When someone yanks a power strip's cord, this part must keep the pull off the solder joints. The cord is round, 9.3 mm, with a PVC jacket. Loads are 156 N outward or downward, 50 N inward, and twist. Datum: the cord's axis at the inner face of the end panel, whose hole is 9.8 mm. The case's floor lies 6.2 mm below the axis; flat walls stand 5.95 mm to one side and 5.8 mm to the other, where the corner with the floor has a 3.3 mm radius. From above, a crosswise rib 1.4 mm thick comes down to 5.95 mm over the axis, centred 4.6 mm behind the panel. The next obstacle is 15 mm behind the panel, and the cores need part of that length to fan out. Indoor use; one per strip, 300,000 a year.

PVC moulded directly on the jacket bonds to it, so the part needs no clamp or screw. Over 9 mm of length the bond carries 156 / (π x 9.3 x 9) = 0.6 MPa. I estimate a limit of 184 N for the collar, a slim margin that needs a pull test.

It is a block 11.3 mm wide, 1 mm thicker than the jacket on each side. The flat sides lie close to the case's walls and stop twist. The flat base reaches 6.15 mm below the axis and rests on the floor under a downward pull. Its lower edges are rounded to 4 mm, to clear the case's corner.

On top, two flanges rise to 8.5 mm with a 2 mm groove between them for the rib. They overlap the rib by about 2.5 mm, which takes the inward push. An outward pull presses the front face on the panel.

The mould parts along the cord's axis, with 1.5° of draft each way.

The part in FreeCAD (millimetres):

```python
"""Strain relief. Moulded on the cord's jacket.

The origin is on the cord's axis at the collar's mid-length, 4.6 mm behind the end panel's inner face; +Y points into the case, +Z up.
"""

import math

import FreeCAD as App
import Part
from FreeCAD import Vector

FLOOR = 1.8
DRAFT = 1.5
JOG = 0.05
CORD_D = 9.3
CORD_Z = 8
COLLAR_L, COLLAR_TOP, COLLAR_R, GROOVE_W = 9, 8.5, 4, 2
NECK = CORD_D / 2 + 1


def collar():
    """A block about the cord's axis with two flanges on top: they take pull and push, its flat sides twist."""
    depth = CORD_Z - FLOOR - JOG
    slope = math.tan(math.radians(DRAFT))

    # Front outline (x, z), drafted both ways from z = 0
    right = [
        (NECK - depth * slope, -depth),
        (NECK, 0),
        (NECK - COLLAR_TOP * slope, COLLAR_TOP),
    ]
    outline = right + [(-x, z) for x, z in reversed(right)]
    points = [Vector(x, -COLLAR_L, z) for x, z in outline]
    front = Part.Face(Part.makePolygon(points + points[:1])).extrude(Vector(0, 2 * COLLAR_L, 0))
    bottom_edges = [
        e
        for e in front.Edges
        if all(abs(v.Z + depth) < 1e-6 for v in e.Vertexes)
        and abs(e.Vertexes[0].X - e.Vertexes[1].X) < 1e-6
    ]
    front = front.makeFillet(COLLAR_R, bottom_edges)

    # Side outline (y, z), with the groove between the flanges down to the neck
    half = [
        (COLLAR_L / 2 - depth * slope, -depth),
        (COLLAR_L / 2, 0),
        (COLLAR_L / 2 - COLLAR_TOP * slope, COLLAR_TOP),
        (GROOVE_W / 2 + COLLAR_TOP * slope, COLLAR_TOP),
        (GROOVE_W / 2 + NECK * slope, NECK),
    ]
    outline = half + [(-y, z) for y, z in reversed(half)]
    points = [Vector(-2 * NECK, y, z) for y, z in outline]
    side = Part.Face(Part.makePolygon(points + points[:1])).extrude(Vector(4 * NECK, 0, 0))

    return front.common(side)


cord = Part.makeCylinder(CORD_D / 2, 2 * COLLAR_L, Vector(0, -COLLAR_L, 0), Vector(0, 1, 0))
relief = collar().cut(cord)

result = relief
Part.show(result)
```
